Inside each gripper finger's linkage, a small lever turns the motor's pull into finger swing. It sits in a 6 mm gap between two aluminium links and must turn with them. A 5 mm fixed pin is the pivot. A second 5 mm pin, 24 mm outward, ties the lever to both links.

On the other side, 13.5 mm from the pivot and in line with both pins, a crosshead drives it. The crosshead moves square to that line, 6.5 mm each way, and grips the lever in a straight slot 6.1 mm wide. It pushes with 385 N in normal use and 500 N at peak, in both directions.

Play here shows up at the fingertips. There is no regular lubrication. 800 a year, four in each robot.

The slot sets the tail: a 6 mm round, which rolls and slides in the 6.1 mm slot as the lever swings 29 degrees each way. Everything else has to carry bending into that small end.

So the tail is a wedge that runs tangentially out of the 11 mm wide hub and meets the round with 1.5 mm fillets. The narrowest neck is about 3.5 mm. Just behind it the normal load gives 385 x 3.7 = 1.4 N m, or about 100 MPa in 6 mm plate. That is comfortable for C45, and aluminium would wear sooner in the slot.

The blank is laser-cut. The round and neck are then milled, because a cut edge is too rough to slide. The pivot hole is reamed to 5.05 mm to turn on its pin. The outer hole is reamed to 4.98 mm and pressed, so there is no play between lever and links.

The model, in build123d:

```python
"""Crank. Its tail is a wedge that runs out of the hub without a notch, and ends in a milled round.
Drawn where it sits in the gripper: the pivot is at x 24.5, y 78, not at the origin. The tail points to -x, the outer pin (KNEE) lies to +x."""

import math
from types import SimpleNamespace as Sizes
from build123d import *

PRESS = 0.02  # interference on a diameter
HOLES = []  # hole table of the piece being built, for its drilling programs


def polar(radius, angle, z=0):
    return Vector(radius * math.cos(math.radians(angle)), radius * math.sin(math.radians(angle)), z)


def facing(point, out):
    """A place on a face, its z pointing out of the material."""
    return Location(Plane(point, z_dir=out))


def on_face(points, z, way=1):
    return [facing((x, y, z), (0, 0, way)) for x, y in points]


def both(value):
    return (-value, value)


def half_section(points):
    return Face(Wire.make_polygon([(r, 0, z) for r, z in points]))


def cut_holes(places, steps, **row):
    """Cuts a hole of that (radius, depth) outline at each place and enters it in the hole table."""
    tool = Solid.revolve(half_section([(0, -steps[0][1]), *((r, -depth) for r, depth in steps), (0, -steps[-1][1])][:len(steps) + 1 + bool(steps[-1][0])]), 360, Axis.Z)
    add([tool.moved(place * Rot(0, 0, 15)) for place in places], mode=Mode.SUBTRACT, clean=False)
    HOLES.extend(Sizes(**{"place": place, "tap": 0, "thread": 0, "sink": 0, "counter": None, "ream": False, "blind": False, **row}) for place in places)


def drill(places, d, depth, ream=False, blind=False):
    cut_holes(places, [(d / 2, -0.5), (d / 2, depth + (0 if blind else 0.5))], d=d, depth=depth, ream=ream, blind=blind)


PIVOT = Vector(24.5, 78)
KNEE = Vector(48.5, 78)
PIN_D = 5
CORE_T = 6
PIN_SEAT, PIN_FIT = PIN_D - PRESS, PIN_D + 0.05
CRANK_W = 11
CRANK_TAIL = 13.5
TAIL_D = 6
TAIL_FLANK = 22.5
TAIL_FILLET = 1.5


def link_bar(start, end, width):
    with Locations((start + end) / 2):
        SlotCenterToCenter((end - start).length, width, rotation=math.degrees(math.atan2((end - start).Y, (end - start).X)))


def pin_holes(points, thickness, d):
    drill(on_face([(p.X, p.Y) for p in points], thickness), d, thickness, ream=True)


tail, apex = (PIVOT - Vector(back, 0) for back in (CRANK_TAIL, CRANK_W / 2 / polar(1, TAIL_FLANK).Y))
with BuildPart() as crank:
    with BuildSketch() as outline:
        link_bar(PIVOT, KNEE, CRANK_W)
        Polygon(*((p.X, p.Y) for p in (apex, *(PIVOT + polar(CRANK_W / 2, a) for a in both(90 + TAIL_FLANK)))), align=None)
        with Locations(tail):
            Circle(TAIL_D / 2)
        fillet(outline.vertices().sort_by_distance(tail + (TAIL_D / 2, 0))[:2], TAIL_FILLET)
    extrude(amount=CORE_T)
    pin_holes([PIVOT], CORE_T, PIN_FIT)
    pin_holes([KNEE], CORE_T, PIN_SEAT)

result = crank.part
```
